- Turns a hand-driven screw's rotation into the push that raises a lab platform.
- Datum: the loaded face of an aluminium block, 17.8 mm thick, with a 12.7 mm through bore. The nut is fixed in it for good.
- Screw: stainless steel, 3/8-32, greased.
- Thrust into the block's face: about 1 kN.
- If the platform is blocked while being lowered, a hard hand pulls the nut backward out of the block with 3.3 kN.
- A 19 mm steel collar strikes the nut's front at the lowest position. Each millimetre that the nut stands out in front of the block raises this position by 2.7 mm.
- 1,500 a year.

Bronze CuSn12 runs well on a stainless screw, where steel on steel might seize. The nut is turned in one piece with a 14.5 mm flange on the loaded side, so the working thrust seats it against the block. The flange also takes the collar's blow. It is only 2.8 mm thick, because its thickness counts 2.7 times in the lowest height.

Behind the flange, 17.5 mm of body ends just inside the block. That gives 20.3 mm of thread, about 25 turns, with some 3 MPa on the flanks at 1 kN.

The backward pull falls on the fit alone. The seat is 12.76 mm, a press in the 12.7 mm bore, and has a short taper to start it. Retaining compound helps: 3.3 kN over about 670 mm² is 5 MPa. Pressing squeezes the 1.6 mm wall, so the thread is chased afterwards.

The model, in OpenSCAD:

```openscad
// Drive nut. z = 0 is the face of the flange that bears on the block.

$fn = 96;

lead_in_r = 0.3;  // taper that starts a press fit
lead_in_l = 0.8;
seat_d = 12.7;  // the block's bore
screw_d = 9.525;
nut_l = 17.5;
nut_press = 0.06;  // the fit and retaining compound hold the nut against a full turn of the hand in lowering
flange_d = 14.5;  // carries the thrust; its thickness sets the lowest height
flange_t = 2.8;

r = (seat_d + nut_press) / 2;

// A solid of revolution about z, from [radius, z] points.
module turned(outline) {
    rotate_extrude()
        polygon(outline);
}

turned([
    [screw_d / 2, -flange_t],
    [flange_d / 2, -flange_t],
    [flange_d / 2, 0],
    [r, 0],
    [r, nut_l - lead_in_l],
    [r - lead_in_r, nut_l],
    [screw_d / 2, nut_l]
]);
```
